- Two white forearm shells of a prosthetic arm meet in a groove 2 mm wide. Near the wrist one can see through it to the metal. This part closes the view and makes the groove look dark.
- Datum: the flat top of the wrist's bearing housing, under the groove. The shells' inner surface lies about 3.5 mm above it and is slightly curved along the arm.
- Along the arm, the display frame ends at 0 mm and the shells end at 18.1 mm. Beyond them the cuff turns. The bearing housing ends at 8.2 mm. From 11.2 mm on, the cuff's metal yoke turns under the groove, and its corners sweep up to 1.8 mm above the datum.
- One of the shells must still come off for service, with the other left in place.
- No load, dry surroundings.
- Needed: 50 a year.

The job is a dark strip behind a 2 mm gap. It is sintered in PA12 and dyed black, so a scratch in the groove doesn't show white and no paint is needed.

The strip is 10 mm wide, which puts 4 mm behind each shell. One of these margins is bonded, about 17 × 4 mm of adhesive. The other only lies behind its shell, so that shell lifts off freely.

The top follows the shells' inner surface with 0.1 mm left for adhesive. Printing gives that curve at no extra cost. The underside is flat and 2.5 mm above the bearing housing, which leaves the strip about 0.9 mm thick. That is enough without load.

It is 17.3 mm long. It starts 0.5 mm after the display frame and stops 0.3 mm short of the shells' end, so its end can't reach the turning cuff. The corners of the cuff's yoke pass 0.7 mm under it. Strip and shell are both sintered and can each be off by 0.3 mm, so 0.6 mm together. A strip 0.5 mm thicker would leave only 0.2 mm over the yoke, and could rub.

The part in build123d (millimetres):

```python
"""Wrist seam liner, placed as in the arm: X runs toward the hand, Z up through the groove.

The display frame ends at x = 195.8, the bearing housing's flat top is at z = 11.5, and the groove's middle is at y = 0.
"""

import math
from bisect import bisect
from itertools import accumulate
from build123d import *

WALL, GROOVE = 2, 1.6
FOREARM = [(-3, -30, 39.5, -41, 16, 2.3, -11), (10, -36, 43.5, -44, 19, 2.3, -12), (28, -41, 47.5, -46, 20, 2.3, -12), (55, -43.5, 48.5, -45, 21.5, 2.4, -12), (85, -41.5, 44, -40, 22, 2.5, -10),
           (125, -37, 36.5, -32, 19.5, 2.6, -8), (170, -32, 31.5, -26, 17.5, 2.7, -6), (210, -31, 30.5, -24, 17, 2.8, -4), (240, -32.5, 32, -23.5, 19.5, 3, -2)]
CUFF_CONE = [(215.5, 19), (216.5, 21.5), (220.5, 25.3), (228, 30), (236, 34.8)]  # x, radius: the cuff turns in the forearm
GLUE = 0.1
WINDOW_X = (77, 193)
FRAME_RIM = 2.8


def outline_at(x, y0, y1, z0, z1, n, mid):
    """The outline across X at x: y0 to y1 wide at height mid, z0 to z1 high. n: 2 an ellipse, 6 nearly square."""
    y, half, edges = (y0 + y1) / 2, (y1 - y0) / 2, []
    for high, power in zip((z1 - mid, z0 - mid), n):
        turns = [k * math.pi / 400 for k in range(401)]
        rise = [abs(math.sin(t)) ** (2 / power) if 0 < k < 400 else 0 for k, t in enumerate(turns)]
        fine = [complex(y + half * math.copysign(abs(math.cos(t)) ** (2 / power), math.cos(t)), mid + high * r) for t, r in zip(turns, rise)]
        run = [0, *accumulate(abs(b - a) for a, b in zip(fine, fine[1:]))]
        spots = [(bisect(run, s := run[-1] * k / 12) - 1, s) for k in range(1, 12)]
        points = [fine[0], *(fine[i] + (fine[i + 1] - fine[i]) * ((s - run[i]) / (run[i + 1] - run[i])) for i, s in spots), fine[-1]]
        ways = [Vector(0, 0, way * high).normalized() * (run[-1] / 12) for way in (1, -1)]
        edges.append(Edge.make_spline([Vector(x, p.real, p.imag) for p in points], ways, parameters=list(range(13)), scale=False))
    return Wire(edges)


def evened(rows, count):
    """Rows at even steps, on curves that pass through the given ones and never overshoot them."""
    flat = [(*r[:5], *(r[5] if isinstance(r[5], tuple) else (r[5], r[5])), r[6]) for r in rows]
    steps = [math.hypot(b[0] - a[0], max(abs(v - u) for u, v in zip(a[1:5], b[1:5]))) for a, b in zip(flat, flat[1:])]
    rates = [[(v - u) / h for u, v in zip(a, b)] for a, b, h in zip(flat, flat[1:], steps)]
    slopes = [rates[0], *([2 * p * q / (p + q) if p * q > 0 else 0 for p, q in zip(a, b)] for a, b in zip(rates, rates[1:])), rates[-1]]
    out = []
    for i in range(count):
        s, k = i * sum(steps) / (count - 1), 0
        while k < len(steps) - 1 and s > steps[k]:
            s, k = s - steps[k], k + 1
        t, h = s / steps[k], steps[k]
        r = [(1 + 2 * t) * (1 - t) ** 2 * a + t * (1 - t) ** 2 * h * p + t * t * (3 - 2 * t) * b + t * t * (t - 1) * h * q for a, b, p, q in zip(flat[k], flat[k + 1], slopes[k], slopes[k + 1])]
        out.append((*r[:5], (r[5], r[6]), r[7]))
    return out


def body(rows, wall=0.0, at=Plane.XY, count=14):
    """A smooth solid along X through rows. wall: what lies so far inside the skin (outside, if negative), run on past both ends."""
    rows = evened(rows, count)
    if wall:
        near = [(rows[max(k - 1, 0)], rows[min(k + 1, len(rows) - 1)]) for k in range(len(rows))]
        rows = [(r[0], *(r[i] + wall * math.hypot(1, (b[i] - a[i]) / (b[0] - a[0])) * (1 if i % 2 else -1) for i in range(1, 5)), *r[5:]) for r, (a, b) in zip(rows, near)]
        rows = [(rows[0][0] - 0.2, *rows[0][1:]), *rows[1:-1], (rows[-1][0] + 0.2, *rows[-1][1:])]
    return Solid.make_loft([at * outline_at(*r) for r in rows])


KEEP = Mode.INTERSECT


def block(x0, x1, y0, y1, z0, z1):
    return Solid.make_box(abs(x1 - x0), abs(y1 - y0), abs(z1 - z0), Plane((min(x0, x1), min(y0, y1), min(z0, z1))))


x0 = WINDOW_X[1] + FRAME_RIM + 0.5
x1 = CUFF_CONE[0][0] - GROOVE - 0.3
floor = 14  # 0.7 over the corners of the cuff's turning yoke

with BuildPart() as liner:
    add(block(x0, x1, -5, 5, floor, 40))
    add(body(FOREARM, WALL + GLUE, count=16), mode=KEEP)

result = liner.part
```
